Control flap for the left wing of a tailless drone, 60 a year. It moves 25° each way in a bay 316 mm wide, measured across the line of flight from the wing's fixed edge. At the far end a second flap moves on its own. The hinge line sweeps back 21° going outboard, and the trailing edge is 137 mm behind it at the inboard end and 121 mm at the other; the wing's surface is given.

It hangs on a 3 mm rod through two fixed tongues, 4.4 mm wide, at 51 and 266 mm from the fixed edge. A ball joint with an M3 screw sits against its drive point, 26 mm above the hinge line and 166 mm from the edge; its rod runs along the line of flight. The greatest hinge torque is 1.2 N m. Throw must stay free from -40 to +50 °C, and the flap should come out rearward once the rod is drawn.

Weight behind a hinge invites flutter, so the flap is a hollow PA12 print with 1 mm walls and two 2 mm ribs. The horn is printed with it, 3 mm thick and in line with one rib; the rod pushes 21° off square to the hinge, and at full throw the horn leans 25°, so at 1.2 N m it takes up to 1.2 / (0.026 × cos 21° × cos 25°) = 55 N.

On a swept hinge the ends swing sideways as the flap moves. I leave 4.5 mm to the wing and 6 mm to the other flap. Cold matters too: 305 mm of nylon shrinks about 2 mm at -40 °C while the wing hardly does. The outboard hinge slot is therefore 5 mm wide and locates the flap, and the inboard one is 11 mm wide and lets its tongue float. Both slots flare, so the flap can be drawn out aft.

The nose is round about the hinge line, which keeps the gap to the wing even through the throw. An 8 mm hole along the flap lets the powder out.

CAD program (CadQuery, mm):

```python
"""Left inner elevon.

Drawn where it sits in the aircraft: x toward the left wing from the middle, y aft from the nose, z up; the wing's fixed edge is at x = 1679.
The result is then turned, as it lies in the printer.
"""

import math
import cadquery as cq

UP, DOWN = 1, -1  # the upper and the lower skin
BOND = 0.1  # glue line
ROOT_X, ROOT_LE, ROOT_TE = 510, 660, 1420  # the wing joint
LE_SWEEP, TE_SWEEP = 28, 18.8
DIHEDRAL, WASHOUT = 1.8, 40  # degrees; rise of the trailing edge at the tip, mm
TIP_CAMBER = 5  # more camber at the tip, so that the wing trims at its cruising lift with level elevons
TIP_X = 2480
RAKE_X, RAKE_SLOPE, RAKE_BLEND = 2350, 0.54, 28  # where the leading edge sweeps further back, by how much, and how gently
THICK, CAMBER, REFLEX = 0.11, 0.17, 0.72  # thickness and reflexed camber line
TE_HALF = 1.4  # half the trailing edge's thickness
HINGE_CHORD = 0.745
ELEVON = (1682, 1992)  # from x to x
ELEVON_WALL = 1.0
ELEVON_RELIEF = (1.5, 3)  # its ends stand back by so much, because the swept hinge swings them toward their neighbours
SKIN_END = 2286
HINGE_ROD = 3
HINGE_TONGUE = 4.4
HINGES = (1730, 1945)
LOCATING_HINGE, HINGE_FLOAT = HINGES[1], 3  # an elevon is 2 shorter at -40 C, so its other hinge floats by so much each way
ARM = 26
BALL_Z = 5
LINKAGE = (1850, 1658, UP)  # ball's x, servo's y, side
X, Z = cq.Vector(1, 0, 0), cq.Vector(0, 0, 1)


def tan(degrees):
    return math.tan(math.radians(degrees))


def sin(degrees):
    return math.sin(math.radians(degrees))


def cos(degrees):
    return math.cos(math.radians(degrees))


def spaced(a, b, count):
    return [a + (b - a) * k / (count - 1) for k in range(count)]


def half_thickness(u):
    """The NACA four-digit thickness at u of the chord, for a section as thick as it is long."""
    u = max(u, 0)
    return 5 * (0.2969 * math.sqrt(u) - 0.126 * u - 0.3516 * u**2 + 0.2843 * u**3 - 0.1036 * u**4)


def aerofoil(y, front, rear, side):
    u = (y - front) / (rear - front)
    return (rear - front) * (THICK * half_thickness(u) + side * CAMBER * u * (1 - u) * (REFLEX - u)) + TE_HALF * u


def leading_edge(x):
    return ROOT_LE + (x - ROOT_X) * tan(LE_SWEEP)


def trailing_edge(x):
    return ROOT_TE + (x - ROOT_X) * tan(TE_SWEEP)


def chord_point(x, u):
    return leading_edge(x) + u * (trailing_edge(x) - leading_edge(x))


class Wing:
    """One side of the left outer wing, with dihedral, washout and a raked tip."""

    seam = BOND  # half the joint between the two sides

    def __init__(self, side):
        self.side = side

    def front(self, x):
        return leading_edge(x) + RAKE_SLOPE * RAKE_BLEND * math.log1p(math.exp((x - RAKE_X) / RAKE_BLEND))

    def rear(self, x):
        return trailing_edge(x)

    def height(self, x, y):
        return aerofoil(y, self.front(x), self.rear(x), self.side)

    def chord_z(self, x, y):
        u = (y - self.front(x)) / (self.rear(x) - self.front(x))
        return (x - ROOT_X) * (tan(DIHEDRAL) + u * (WASHOUT + 4 * TIP_CAMBER * (1 - u)) / (TIP_X - ROOT_X))

    def sunk(self, x, y, depth):
        """The height of the surface that lies depth under this one."""
        h, step = self.height(x, y), 1e-3
        if not depth:
            return h
        steep = math.hypot(1, (self.height(x + step, y) - h) / step, (self.height(x, y + step) - h) / step)
        return math.sqrt(max(h * h - 2 * depth * h * steep + depth * depth, 0)) if h > depth else 0

    def at(self, x, y, depth=0):
        return cq.Vector(x, y, self.chord_z(x, y) + self.side * max(self.sunk(x, y, depth), self.seam))


WING = {side: Wing(side) for side in (UP, DOWN)}


def fair(points):
    return cq.Edge.makeSpline(points, parameters=list(range(len(points))))


def loop(*runs):
    """A closed wire: a spline through each run of points, and straight lines from run to run."""
    edges = []
    for run, following in zip(runs, runs[1:] + runs[:1]):
        edges.append(fair(run))
        edges.append(cq.Edge.makeLine(run[-1], following[0]))
    return cq.Wire.assembleEdges(edges)


def rod(plane, d, z0, z1):
    """A cylinder from z0 to z1 on the z axis of a plane."""
    return cq.Workplane(plane).workplane(offset=z0).circle(d / 2).extrude(z1 - z0)


def midway(x, y):
    return (WING[UP].at(x, y) + WING[DOWN].at(x, y)) * 0.5


HINGE_START, HINGE_END = (midway(x, chord_point(x, HINGE_CHORD)) for x in (ELEVON[0], SKIN_END))
HINGE_AXIS = (HINGE_END - HINGE_START).normalized()
HINGE_AFT = Z.cross(HINGE_AXIS).normalized()


def on_hinge(x):
    return HINGE_START + HINGE_AXIS * ((x - HINGE_START.x) / HINGE_AXIS.x)


def horn_seat():
    x, y, side = LINKAGE
    aft = (WING[side].at(x, y + 1) - WING[side].at(x, y - 1)).normalized()
    arm = X.cross(aft) * side
    return cq.Plane(on_hinge(x) + arm * ARM - X * BALL_Z, arm, X)


HORN_T = 3


def elevon_section(x, wall):
    """Round about the hinge line in front, the wing's own aerofoil behind."""
    hinge = on_hinge(x)
    r = (WING[UP].at(x, hinge.y) - WING[DOWN].at(x, hinge.y)).z / 2 - 0.6 - wall
    ys = spaced(hinge.y + 12, trailing_edge(x) - 8 * wall, 6)
    nose = [hinge + cq.Vector(0, -r * sin(a) / HINGE_AXIS.x, r * cos(a)) for a in spaced(0, 180, 9)]
    return loop([WING[UP].at(x, y, wall) for y in ys[::-1]], nose, [WING[DOWN].at(x, y, wall) for y in ys])


def elevon_form(wall):
    (x0, x1), (inboard, outboard) = ELEVON, ELEVON_RELIEF
    sections = [elevon_section(x, wall) for x in (x0 + inboard + 2 * wall, x1 - outboard - 2 * wall)]
    return cq.Workplane(obj=cq.Solid.makeLoft(sections, True))


def hinge_slot(x, wall):
    """It flares inboard, so that the elevon can be drawn out aft between its neighbours."""
    half = HINGE_TONGUE / 2 + 0.3 + wall + (0 if x == LOCATING_HINGE else HINGE_FLOAT)
    return (
        cq.Workplane(cq.Plane(on_hinge(x), HINGE_AFT, HINGE_AFT.cross(HINGE_AXIS)))
        .polyline([(6 + wall, -half), (6 + wall, half), (-30, half), (-30, -half - 12), (-3, -half)])
        .close()
        .extrude(30, both=True)
    )


def elevon():
    x0, x1 = ELEVON
    seat = horn_seat()

    room = elevon_form(ELEVON_WALL)
    for x in HINGES:
        room = room.cut(hinge_slot(x, 2.2))
    for x in (seat.origin.x - HORN_T / 2, (x0 + 2 * x1) / 3):  # ribs
        room = room.cut(cq.Workplane(origin=(x, 1850, 100)).box(2, 700, 200))

    # the horn
    horn = (
        cq.Workplane(seat)
        .polyline([(0, 4.4), (-7, -1), (-12, -5), (-17, -5), (-17, -28), (-13, -28), (3, -3.3)])
        .close()
        .extrude(-HORN_T)
        .union(cq.Workplane(seat).circle(4.5).extrude(-HORN_T))
        .cut(cq.Workplane(seat).circle(3.2 / 2).extrude(-HORN_T))
    )

    flap = elevon_form(0).cut(room).union(horn)
    for x in HINGES:
        flap = flap.cut(hinge_slot(x, 0))
    flap = flap.cut(rod(cq.Plane(on_hinge(x0), HINGE_AFT, HINGE_AXIS), HINGE_ROD + 0.3, -20, 520))

    vents = [midway(x, on_hinge(x).y + 34) for x in (x0, x1)]  # the powder's way out
    way = vents[1] - vents[0]
    return flap.cut(rod(cq.Plane(vents[0], Z.cross(way), way), 8, -20, 520))


ELEVON_LAY = (-3, 3, 71)

a, b, c = ELEVON_LAY
result = (
    elevon()
    .rotate((0, 0, 0), (0, 0, 1), c)
    .rotate((0, 0, 0), (0, 1, 0), b)
    .rotate((0, 0, 0), (1, 0, 0), a)
)
```
